A steering servo's output turns 90 degrees each way on two 5 x 8 x 2 ball bearings, the lower held by its bore with its underside at height 0, the upper held by its outside from 6.7 to 8.7 mm. A 10-tooth, module 0.4 pinion on an axis 8.8 mm away drives it at heights 1.5 to 5.0 with up to 0.51 N m at the output, and carries an 11.5 mm wheel from 5.0 to 6.3; the ratio is 3.4, the room 14.5 mm wide. Arms fit a 20-tooth, 4.9 mm spline ending at 13.8 with an M2.5 screw, and pull sideways with 73 N; a round-ended sensor key, 5.4 x 3.6 mm, sits at 2.3 to 3.9 on a 2 mm shaft that must take no thrust, and stop blocks from 4.9 upward, 4.2 mm off the axis, end the travel at 95 degrees (50,000 a year).

Wheel, shaft and spline are one piece, so no joint has to carry 0.51 N m. Metal injection moulding in 420 stainless steel forms the teeth, spline, lug and key slot together; turning and tapping follow.

The ratio asks for 34 teeth, and the wheel comes out 14.1 mm across in the 14.5 mm room. At 75 N of tooth force the face is 3 mm and the roots are rounded by 0.15 mm.

The lower bearing's outer ring slides in an 8.01 mm seat in the hub, and a 4.99 mm journal slides in the upper one, so the gear lifts out. Between them the neck is 5.7 mm, which passes the pinion's wheel with 0.2 mm to spare.

The stop lug is 1.6 mm wide and stands on the wheel opposite the pinion, over teeth that never come into mesh. It overlaps the blocks by 1.4 mm in height. A 2.4 mm core continues above the key, so the sensor shaft's end touches nothing.

The model, in CadQuery:

```python
"""Output gear. Origin: the underside of the hub."""

import math
import cadquery as cq

DRAFT = 0.5
MESH_4 = (0.4, 10, 34, 0.04)  # module, pinion teeth, wheel teeth, backlash; the mesh runs down to 0.05 under its centre distance, and the moulds are gauged to 0.02
PINION_SHIFT, PRESSURE_ANGLE = 0.4, 20
TIP_CUT = 0.15  # in modules: the pinions' teeth are shortened to a land of about half a module
PINION_BACKLASH = 0.01  # the wheel takes the rest
EDGE = 0.1
LEAD_IN = 0.3
BEARING_BORE, BEARING_D, BEARING_W = 5, 8, 2
OUTER_RING_BORE = 7
LOW_BEARING_Z, HIGH_BEARING_Z = 21.2, 27.9
BEARING_RELIEF = 0.1
GEAR_SEAT_D, JOURNAL_D = BEARING_D + 0.01, BEARING_BORE - 0.01
OUTPUT_FLOAT = 0.15
SPLINE_D, SPLINE_TEETH, SPLINE_TOP, SPLINE_L, SPLINE_CHAMFER = 4.9, 20, 35, 3.5, 0.3
SPLINE_ROOT_D, FLUTE_DEPTH, FLUTE_LAND, FLUTE_ANGLE, FLUTE_RUN_OUT = 4.35, 0.3, 0.1, 90, 0.6
HORN_THREAD, HORN_PITCH, HORN_THREAD_L, TAP_DRILL_L = 2.5, 0.45, 5, 6
DRILL_POINT = 0.3
OUTPUT_WHEEL_Z, OUTPUT_FACE, OUTPUT_HUB_D, OUTPUT_NECK_D = 22.75, 3, 10, 5.7
OUTPUT_ROOT_R = 0.15  # the mould rounds these tooth roots, as the hob does those of the other gears
OUTPUT_CORE_D, OUTPUT_CORE_Z = 2.4, 27.2  # the neck is cored over the sensor's shaft, which takes no thrust
LUG_R, LUG_REACH, LUG_W, LUG_TOP = 4.2, 6.9, 1.6, 27.5  # the stop lug stands over teeth that never come into mesh
KEY_L = 5.4
KEY_W = 3.6
KEY_H = 1.6
KEY_Z = 23.5


def tip_diameter(module, teeth, shift):
    return module * (teeth + 2 + 2 * shift - 2 * TIP_CUT * (shift > 0))


def wheel_of(mesh):
    return mesh[0], mesh[2], -PINION_SHIFT, mesh[3] - PINION_BACKLASH


def spur_gear(module, teeth, shift, backlash, width, root_fillet):
    """Involute spur teeth, with one tooth on +x."""
    pressure = math.radians(PRESSURE_ANGLE)
    pitch_r = module * teeth / 2
    base_r, root_r = pitch_r * math.cos(pressure), pitch_r - module * (1.25 - shift)
    tip_r = tip_diameter(module, teeth, shift) / 2
    thickness = module * (math.pi / 2 + 2 * shift * math.tan(pressure)) - backlash

    def half_angle(r):
        roll = math.acos(min(base_r / r, 1))
        return thickness / (2 * pitch_r) + math.tan(pressure) - pressure - math.tan(roll) + roll

    def at(r, turn):
        return r * math.cos(turn), r * math.sin(turn)

    start_r, step = max(base_r, root_r), 2 * math.pi / teeth
    middle_r = (start_r + tip_r) / 2
    outline = cq.Workplane("XY").moveTo(*at(root_r, -half_angle(root_r)))
    for k in range(teeth):
        turn = k * step
        if start_r > root_r:
            outline = outline.lineTo(*at(start_r, turn - half_angle(start_r)))
        outline = (
            outline
            .threePointArc(at(middle_r, turn - half_angle(middle_r)), at(tip_r, turn - half_angle(tip_r)))
            .threePointArc(at(tip_r, turn), at(tip_r, turn + half_angle(tip_r)))
            .threePointArc(at(middle_r, turn + half_angle(middle_r)), at(start_r, turn + half_angle(start_r)))
        )
        if start_r > root_r:
            outline = outline.lineTo(*at(root_r, turn + half_angle(root_r)))
        outline = outline.threePointArc(at(root_r, turn + step / 2), at(root_r, turn + step - half_angle(root_r)))
    return (
        outline.close().extrude(width)
        .edges("|Z").filter(lambda e: math.hypot(e.Center().x, e.Center().y) < root_r + 0.01)
        .fillet(root_fillet)
    )


def flute_section():
    """The vee between two teeth of the spline, on +x."""
    root, land = SPLINE_ROOT_D / 2, FLUTE_LAND / 2
    mouth = land + FLUTE_DEPTH * math.tan(math.radians(FLUTE_ANGLE / 2))
    return [(root, -land), (root + FLUTE_DEPTH, -mouth), (root + FLUTE_DEPTH, mouth), (root, land)]


def drafted_hole(d, depth):
    """A cored hole up from the origin that is d across at its far end and widens toward its mouth."""
    mouth = d + 2 * depth * math.tan(math.radians(DRAFT))
    return cq.Workplane(obj=cq.Solid.makeCone(mouth / 2, d / 2, depth))


def turned(points):
    """A solid of revolution about z from its outline as (radius, height)."""
    return cq.Workplane("XZ").polyline(points).close().revolve(360, (0, 0, 0), (0, 1, 0))


def output_profile():
    """Outline of the output gear's shaft and hub as (radius, height), from the spline's end down to the hub's face."""
    def z(height):
        return height - LOW_BEARING_Z

    seat_top, shoulder = z(HIGH_BEARING_Z + BEARING_W), z(HIGH_BEARING_Z - OUTPUT_FLOAT)
    return [(SPLINE_D / 2 - SPLINE_CHAMFER, z(SPLINE_TOP)), (SPLINE_D / 2, z(SPLINE_TOP) - SPLINE_CHAMFER), (SPLINE_D / 2, seat_top + LEAD_IN),
            (JOURNAL_D / 2, seat_top), (JOURNAL_D / 2, shoulder), (OUTPUT_NECK_D / 2, shoulder), (OUTPUT_NECK_D / 2, z(OUTPUT_WHEEL_Z)),
            (OUTPUT_HUB_D / 2, z(OUTPUT_WHEEL_Z)), (OUTPUT_HUB_D / 2, 0)]


profile = output_profile()
top, wheel_z = profile[0][1], OUTPUT_WHEEL_Z - LOW_BEARING_Z
gear = turned([(0, 0), *profile[::-1], (0, top)])

# teeth and stop lug
teeth = spur_gear(*wheel_of(MESH_4), OUTPUT_FACE, OUTPUT_ROOT_R).translate((0, 0, wheel_z))
lug = (
    cq.Workplane("XY")
    .box(LUG_REACH - LUG_R, LUG_W, LUG_TOP - OUTPUT_WHEEL_Z - OUTPUT_FACE, centered=(True, True, False))
    .edges("|Z").fillet(EDGE)
    .translate((-(LUG_R + LUG_REACH) / 2, 0, wheel_z + OUTPUT_FACE))
)
gear = gear.union(teeth).union(lug)

# the spline's flutes, each running out to a point, and the thread of the horn screw
section = cq.Workplane("XY", origin=(0, 0, top - SPLINE_L)).polyline(flute_section()).close().val()
slope = cq.Vector(FLUTE_DEPTH, 0, -FLUTE_RUN_OUT)
flute = cq.Solid.extrudeLinear(section, [], cq.Vector(0, 0, SPLINE_L)).fuse(cq.Solid.extrudeLinear(section, [], slope))
flutes = cq.Workplane("XY").polarArray(0, 0, 360, SPLINE_TEETH).eachpoint(lambda loc: flute.moved(loc))
thread_r, drill_d = HORN_THREAD / 2, HORN_THREAD - HORN_PITCH
horn_hole = turned([
    (0, top), (thread_r + EDGE, top), (thread_r, top - EDGE), (thread_r, top - HORN_THREAD_L),
    (drill_d / 2, top - HORN_THREAD_L), (drill_d / 2, top - TAP_DRILL_L), (0, top - TAP_DRILL_L - DRILL_POINT * drill_d),
])
gear = gear.cut(flutes).cut(horn_hole)

# seat of the lower bearing, slot for the sensor key and the core above it
seat = turned([
    (0, 0), (GEAR_SEAT_D / 2 + LEAD_IN, 0), (GEAR_SEAT_D / 2, LEAD_IN), (GEAR_SEAT_D / 2, BEARING_W),
    (OUTER_RING_BORE / 2, BEARING_W), (OUTER_RING_BORE / 2, BEARING_W + BEARING_RELIEF), (0, BEARING_W + BEARING_RELIEF),
])
key_slot = cq.Workplane("XY").slot2D(KEY_L, KEY_W, 90).extrude(KEY_Z + KEY_H - LOW_BEARING_Z)
core = drafted_hole(OUTPUT_CORE_D, OUTPUT_CORE_Z - LOW_BEARING_Z)
result = gear.cut(seat).cut(key_slot).cut(core)
```
